Two batteries stand side by side across a tugger's frame, together 337 mm wide, with their tops 26 mm above the frame's rails. This part holds them down with up to 200 N over floor joints, through a sponge pad 326 mm long and 30 mm wide, 8 mm thick before it is pressed and 5.5 after. The rails begin 210 mm either side of the middle and have M6 nuts at 238 mm. The battery terminals lie 100 mm ahead of and behind the middle, and the hatch is 82 mm above the rails. The part also carries the main fuse in the middle, on two M4 screws 36 mm apart, and half a battery connector, 35 × 48 mm, on two M3 screws 19 mm apart, centred 55 mm ahead and 84 mm to the left. The other half plugs into it from the right, 15 mm deep, and lies on the part too: the pair is 81 mm long. 300 a year.

The pad's top lies 26 + 5.5 = 31.5 mm above the rails, so the strap is a hat: a bridge at that height, two legs, and feet on the rails with 7.5 mm holes for M6. The legs stand just inside the rails, beyond the batteries.

A strip 50 mm wide passes well between the terminals. Held by screws 476 mm apart and pressed over the pad's 326 mm, it bends with 100 N × (238 − 81.5) mm = 15.7 N m. Across the fuse's two holes, 4 mm sheet has a section modulus of 112 mm³, which gives 140 MPa; S235 yields at 235. In 3 mm it would be about 248.

A wing on the front edge carries the connector, so no further bracket is needed. It ends 72.5 mm from the middle, short of the terminals. The 4 mm also gives the M4 and M3 screws enough thread to be tapped directly. The blank is laser-cut, bent four times and zinc plated.

The model, in FreeCAD:

```python
"""Battery strap. With a wing for the battery connector."""

import math

import FreeCAD as App
import Part
from FreeCAD import Vector

HATCH_X = 770
FRAME_T = 4
RAIL_Y = 210
RAIL_Z1 = 310
RAIL_HOLE_Y = 238
TRAY_Z = 125
BATTERY = (260, 168, 211)
STRAP_W, STRAP_PAD, PAD_SQUEEZE = 50, (30, 8), 2.5
FUSE_SCREWS = 36
LEADS_X = 715  # where the battery's connector lies, and its leads cross the left rail
CONNECTOR, CONNECTOR_NOSE, CONNECTOR_SCREWS, CONNECTOR_Y = (35, 48, 16), 15, 19, -60  # one half of a 50 A battery connector


def outline(points, placement):
    """A closed outline through (x, y) corners; a third number is that corner's radius."""
    corners = [Vector(*p[:2]) for p in points]
    bends = []
    for k, corner in enumerate(corners):
        if len(points[k]) < 3:
            bends.append([corner])
            continue
        radius = points[k][2]
        back = (corners[k - 1] - corner).normalize()
        ahead = (corners[(k + 1) % len(corners)] - corner).normalize()
        half = back.getAngle(ahead) / 2
        start = corner + back * (radius / math.tan(half))
        middle = corner + (back + ahead).normalize() * (radius / math.sin(half) - radius)
        stop = corner + ahead * (radius / math.tan(half))
        bends.append([start, middle, stop])
    edges = []
    for bend, following in zip(bends, bends[1:] + bends[:1]):
        if len(bend) == 3:
            edges.append(Part.Arc(*bend).toShape())
        edges.append(Part.makeLine(bend[-1], following[0]))
    face = Part.Face(Part.Wire(edges))
    face.Placement = placement
    return face


def folded(points, t, placement):
    """The section of a bent sheet: thickness t to the left of the path, with inside radii of t unless a corner gives its own."""
    path = [Vector(*p[:2]) for p in points]
    ways = [(b - a).normalize() for a, b in zip(path, path[1:])]
    lefts = [Vector(-w.y, w.x, 0) for w in ways]
    near, far = [points[0]], [tuple(path[0] + lefts[0] * t)[:2]]
    for k in range(1, len(path) - 1):
        radius = points[k][2] if len(points[k]) == 3 else t
        turns_left = ways[k - 1].cross(ways[k]).z > 0
        corner = path[k] + (lefts[k - 1] + lefts[k]) * (t / (1 + lefts[k - 1].dot(lefts[k])))
        near.append((path[k].x, path[k].y, radius + t * turns_left))
        far.append((corner.x, corner.y, radius + t * (not turns_left)))
    return outline(near + [points[-1], tuple(path[-1] + lefts[-1] * t)[:2]] + far[::-1], placement)


STRAP_Z = TRAY_Z + BATTERY[2] + STRAP_PAD[1] - PAD_SQUEEZE
CONNECTOR_HOLES = [(s * CONNECTOR_SCREWS / 2, -CONNECTOR[1] / 2) for s in (-1, 1)]
CONNECTOR_SCREWS_AT = [(LEADS_X - HATCH_X + x, CONNECTOR_Y + y) for x, y in CONNECTOR_HOLES]

top, end, knee = STRAP_Z - RAIL_Z1, RAIL_HOLE_Y + 10, RAIL_Y - 10
tip, y0, y1 = LEADS_X - HATCH_X - CONNECTOR[0] / 2, CONNECTOR_Y - CONNECTOR[1], CONNECTOR_Y + CONNECTOR[1] - CONNECTOR_NOSE

# the section's x runs along Y, its y along Z
section_at = App.Placement(Vector(-STRAP_W / 2, 0, 0), App.Rotation(Vector(1, 1, 1), 120))
strap = folded([(-end, 0), (-knee, 0), (-knee, top), (knee, top), (knee, 0), (end, 0)], FRAME_T, section_at).extrude(Vector(STRAP_W, 0, 0))
wing_at = App.Placement(Vector(0, 0, top), App.Rotation())
wing = outline([(0, y0), (0, y1), (tip, y1, 6), (tip, y0, 6)], wing_at).extrude(Vector(0, 0, FRAME_T))
strap = strap.fuse(wing).removeSplitter()

holes = [(0, s * RAIL_HOLE_Y, 3.75) for s in (-1, 1)]
holes += [(s * FUSE_SCREWS / 2, 0, 4 / 2) for s in (-1, 1)]  # M4
holes += [(x, y, 3 / 2) for x, y in CONNECTOR_SCREWS_AT]  # M3
for x, y, radius in holes:
    strap = strap.cut(Part.makeCylinder(radius, top + 3 * FRAME_T, Vector(x, y, -FRAME_T)))

result = strap
Part.show(result)
```
